A tool changer's cam box is open on one side. This part closes it and supports shafts inside. Positions are x/z in mm from a corner of the 335 x 340 joint face.
- Housing threads: M8 at x 9, 117.5, 217.5, 326 with z 9 and 331; at x 9, 326 with z 120 and 220. Dowels, 8 mm: 9/185, 326/185.
- Camshaft, 212/185: 20 mm end, 14 mm past the joint; seal 35 x 7.
- Bearing carrier, centred 212.15/185: spigot 72 x 5.5 with 7 kN radial load (estimate), M5 screws in 18 positions on 88, one of them straight above the centre. A 1 mm shim ends 6 mm past the joint and brings 4.7 kN thrust.
- Lever pivots, 20 mm, 101/232 and 64/170: reach 10 mm past the joint; link load 4.5 kN (estimate).
- Comes straight off its sealant for service.
- Room: 40 mm in front of the joint.
- 300 a year.

This is a bearing support as well as a lid, so its position matters. Two 8 mm dowels set it; the twelve screws only clamp.

It is a plain 15 mm plate, sand cast in GJL-300 and machined. The camshaft's seat uses that thickness fully: a 6 mm pocket inside for spigot and shim, a 7.5 mm seal seat outside, and 1.5 mm between them as the seal's stop.

The pivot holes are 11 mm deep and blind. The 4 mm left keeps the oil in, and 10 mm of engagement gives 4,500 / (20 x 10) = 23 MPa. The 18 carrier threads are also blind, 8.5 mm deep.

Screw heads sink into 8.5 mm counterbores, with 6.5 mm of iron beneath. Sealant and dowels hold the plate when the screws are out, so screws in five M8 jacking holes push it off, and a notch at the edge takes a pry bar.

To bring it straight off, the holes are spread over all four edges. Three of them (50/331, 167.5/331 and 9/163) and the notch lie along the top and left edges. With those alone nothing would push right of x 167.5 or below z 163, and the plate would tilt and bind on the dowels. The other two, at 326/163 and 167.5/9, push there. The screws are turned in evenly, a little at a time.

The model, in build123d:

```python
"""Cover. It lifts straight off and leaves the works in the housing. Bedded on liquid sealant, which isn't drawn. The outer face is at y = 0, the joint at y = 15"""

from math import cos, radians, sin
from build123d import *

def bolt_circle(d, count, start=0):
    return [(d / 2 * cos(a), d / 2 * sin(a)) for a in (radians(start + 360 * k / count) for k in range(count))]


PITCH = {5: 0.8, 6: 1, 8: 1.25, 10: 1.5, 12: 1.75}
TAP_DEEP, DRILL_PAST = {5: 12, 6: 12, 8: 16, 10: 20, 12: 24}, 2  # the drill goes so many pitches deeper
CLEAR = {5: 5.5, 6: 6.6, 8: 9}  # ISO 273 holes
SINK = {5: (9.5, 5.2), 6: (11, 6.5), 8: (14, 8.5)}  # counterbores for ISO 4762 heads
EDGE, HOLE_EDGE = 0.5, 0.3  # cut edges and the mouths of open holes are broken so much
FRONT_SHIM = 1
CAM_X, CAM_Z = 212, 185
CAM_CUPS = (10, 151.25)
ECCENTRIC, SETTINGS = 0.15, 18  # the bearing carrier is eccentric: turned by one hole from its middle setting, it shifts this end of the camshaft 0.05 up or down; the carrier at the other end is turned to match
ECCENTRIC_X = CAM_X + ECCENTRIC
LENGTH = 335
HEIGHT = 340
COVER = 15
INSET = 9
DRAFT = 1.5
COVER_SCREWS = [(x, z) for x in (INSET, LENGTH / 2 - 50, LENGTH / 2 + 50, LENGTH - INSET) for z in (INSET, HEIGHT - INSET)]
COVER_SCREWS += [(x, HEIGHT / 2 + z) for x in (INSET, LENGTH - INSET) for z in (-50, 50)]
DOWELS = [(INSET, CAM_Z), (LENGTH - INSET, CAM_Z)]
JACK_HOLES = [(50, HEIGHT - INSET), (LENGTH / 2, HEIGHT - INSET), (INSET, 163), (LENGTH - INSET, 163), (LENGTH / 2, INSET)]  # M8, on all four edges
PRY_X, PRY_W, PRY_DEEP, COVER_EDGE = 28, 10, 4, 1
LEVER_AT, ROCKER_AT = (101, 232), (64, 170)
PIVOTS = [LEVER_AT, ROCKER_AT]
PIVOT_D, PIVOT_IN_COVER = 20, 11
FRONT_CARRIER = [(102, 10), (71.97, 5.5)]
FRONT_HOLES = bolt_circle(88, SETTINGS, 30)
SETTING_DEEP = 8.5  # these threads stop short of going through
DOWN = (Align.CENTER, Align.CENTER, Align.MAX)


def bored(d, depth):
    Cylinder(d / 2, depth, align=DOWN, mode=Mode.SUBTRACT)


def broken(d):
    Cone(d / 2, d / 2 + HOLE_EDGE, HOLE_EDGE, align=DOWN, mode=Mode.SUBTRACT)


def tapped(d, depth=None):
    depth = depth or TAP_DEEP[d]
    bored(d, depth)
    bored(d - PITCH[d], depth + DRILL_PAST * PITCH[d])


def sunk(d, depth):
    bored(CLEAR[d], depth)
    bored(*SINK[d])


def on_cam(y, way=1, x=CAM_X, z=CAM_Z):
    return Plane((x, y, z), (1, 0, 0), (0, way, 0)).location


def around(place, points):
    return [place * Pos(at) for at in points]


ON_FRONT = on_cam(COVER, 1, ECCENTRIC_X)
COVER_BORES = [(on_cam(0, -1), 35, 7.5), (on_cam(0, -1), 31, COVER),  # the seal and its stop
               (ON_FRONT, round(FRONT_CARRIER[1][0]), COVER - CAM_CUPS[0] + FRONT_SHIM)]


def cover_casting(stock=0):
    with BuildPart() as casting:
        with BuildSketch(Plane.XZ.offset(stock)):
            with Locations((LENGTH / 2, HEIGHT / 2)):
                Rectangle(LENGTH + 2 * stock, HEIGHT + 2 * stock)
        extrude(amount=-COVER - 2 * stock, taper=DRAFT if stock else 0)
    return casting.part


with BuildPart() as cover:
    add(cover_casting())
    chamfer(cover.edges().filter_by(Axis.Y), COVER_EDGE)
    chamfer(cover.faces().sort_by(Axis.Y)[-1].edges(), EDGE)
    for mouth, d, depth in COVER_BORES:
        with Locations(mouth):
            bored(d, depth)
    chamfer(cover.faces().sort_by(Axis.Y)[0].edges(), COVER_EDGE)
    with Locations(*[on_cam(0, -1, *at) for at in COVER_SCREWS]):
        sunk(8, COVER)
        broken(SINK[8][0])
    with Locations(*[on_cam(0, -1, *at) for at in DOWELS + JACK_HOLES]):
        bored(8, COVER)
        broken(8)
    with Locations(*around(ON_FRONT, FRONT_HOLES)):
        tapped(5, SETTING_DEEP)
    with Locations(*[on_cam(COVER, 1, *at) for at in PIVOTS]):
        bored(PIVOT_D, PIVOT_IN_COVER)
    with Locations(on_cam(COVER, 1, PRY_X, HEIGHT)):  # pry notch
        bored(PRY_W, PRY_DEEP)

result = cover.part
```
